Design the earthed outer skin of the rubber tee that joins a fuse canister to 600 A bushings at 8.3 kV to earth. The bushings' axis is y, the leg towards the fuse is x, and both count from their crossing.

- Live cage inside: 48 mm across out to y = ±23; along the leg it grows to 87 mm across at x = 128. Leave at least 8 mm for injected insulation.
- Bushing collars, 76 mm across, enter both ends from y = ±87 outward and must be gripped.
- The leg's insulation is stretched 1.2 mm on the radius over a taper, 72 mm across at x = 72 and 96 mm at x = 196.
- The fuse body's cuff rises from 102 mm across at x = 196 to a 111.4 mm barb at x = 201.5 to 203, then is 108.4 mm across up to a step at x = 208.
- An earthing clamp of 114.8 mm bore starts at x = 112.
- Overall width 240 mm at most; mounting face 70 mm below the axes.
- Submerged to 2 m, −30 to +65 °C.
- 1,500 a year.

Carbon-loaded EPDM earths the surface and can stretch over collars and barb. It is moulded on steel cores, mostly with a 3 mm wall.

The leg is 107 mm across inside, which leaves (107 − 87) / 2 = 10 mm of insulation round the cage. The cross tube's 73 mm leaves 12.5 mm. The closed end is a dome and the inner edges between leg and cross tube are rounded to 4 mm, since sharp edges would concentrate the field.

The cross tube is 210 mm long. Its end cuffs have a 74.5 mm bore, so they grip the collars by 0.75 mm on the radius, and open to 77 mm at the rim to lead them in.

A groove near the leg's end takes the barb with 0.7 mm of grip. The clamp's land is 116 mm across as moulded. The taper swells it by about (40.6² − 39.4²) / (2 × 58) = 0.8 mm on the radius, so the clamp squeezes it by some 1.4 mm.

The part in build123d (millimetres):

```python
"""Tee shield."""

from functools import cache
from build123d import *

shield_wall = 3
tee_r, tee_half = 39.5, 105
leg_r, dome_depth = 56.5, 41
crotch_r = 4  # rounds the shield's inner edges between leg and cross tube, which would concentrate the field if sharp
leg_land_r = 58
land_width = 15
cuff_grip, barb_height, barb_x = 0.7, 1.5, 203  # the tee's shield grips the body's cuff and catches on its barb, under the clamp
joint_end_x = 196
cone_length = 81
tee_cuff_r, tee_lip, tee_lead_in = 37.25, 1, 4
spade_t = 12
clamp_x = 112
clamp_width = 111
tee_end_x = clamp_x + clamp_width - land_width


def outline(points):
    """A sketch through (u, v), or (u, v, radius) where the corner is round."""
    with BuildSketch() as sketch:
        Polygon(*[p[:2] for p in points], align=None)
        for u, v, radius in (p for p in points if len(p) == 3):
            fillet(sketch.vertices().sort_by_distance((u, v, 0))[0], radius)
    return sketch.sketch


def turned(profile, plane=Plane.XY):
    """A profile of (length, radius), revolved about the plane's x axis."""
    with BuildPart() as part:
        with BuildSketch(plane):
            add(outline(profile))
        revolve(axis=Axis(plane.origin, plane.x_dir))
    return part.part


TEE = Plane((0, 0, 0), x_dir=(0, 1, 0), z_dir=(0, 0, 1))
cuff_r = leg_r - shield_wall + cuff_grip
barb = [(barb_x - 1.5, cuff_r + barb_height), (barb_x, cuff_r + barb_height), (barb_x, cuff_r), (tee_end_x, cuff_r)]


def domed_leg(wall, end_x):
    with BuildPart() as leg:
        with BuildSketch():
            with BuildLine():
                crown = EllipticalCenterArc((0, 0), dome_depth - wall, leg_r - wall, 90, arc_size=82)
                Polyline(crown @ 1, ((crown @ 1).X, 0), (end_x, 0), (end_x, leg_r - wall), crown @ 0)
            make_face()
        revolve(axis=Axis.X)
    return leg.part


@cache
def tee_outside():
    with BuildPart() as outside:
        add(domed_leg(0, tee_end_x))
        Cylinder(tee_r, 2 * tee_half, rotation=(90, 0, 0))
        fillet(outside.edges().filter_by(GeomType.BSPLINE), 3)
        with Locations((clamp_x + land_width / 2, 0, 0)):
            Cylinder(leg_land_r, land_width, rotation=(0, 90, 0))
    return outside.part


cone_y = spade_t / 2 + cone_length
tee_cuff = [(cone_y, 0), (cone_y, tee_cuff_r), (tee_half - tee_lead_in, tee_cuff_r), (tee_half, tee_r - tee_lip)]
tee_mouth = [(joint_end_x, 0), (joint_end_x, leg_r - shield_wall), (barb_x - 3.5, leg_r - shield_wall), *[(x, r - cuff_grip) for x, r in barb]]


@cache
def tee_room():
    # what the insulation fills
    with BuildPart() as room:
        add(domed_leg(shield_wall, joint_end_x))
        Cylinder(tee_r - shield_wall, 2 * cone_y, rotation=(90, 0, 0))
        fillet(room.edges().filter_by(GeomType.BSPLINE), crotch_r)
    return room.part


cuff = turned([*tee_cuff, (tee_half, 0)], TEE)
with BuildPart() as shield:
    add(tee_outside())
    add([tee_room(), turned([*tee_mouth, (tee_end_x, 0)]), cuff, cuff.mirror(Plane.XZ)], mode=Mode.SUBTRACT)

result = shield.part
```
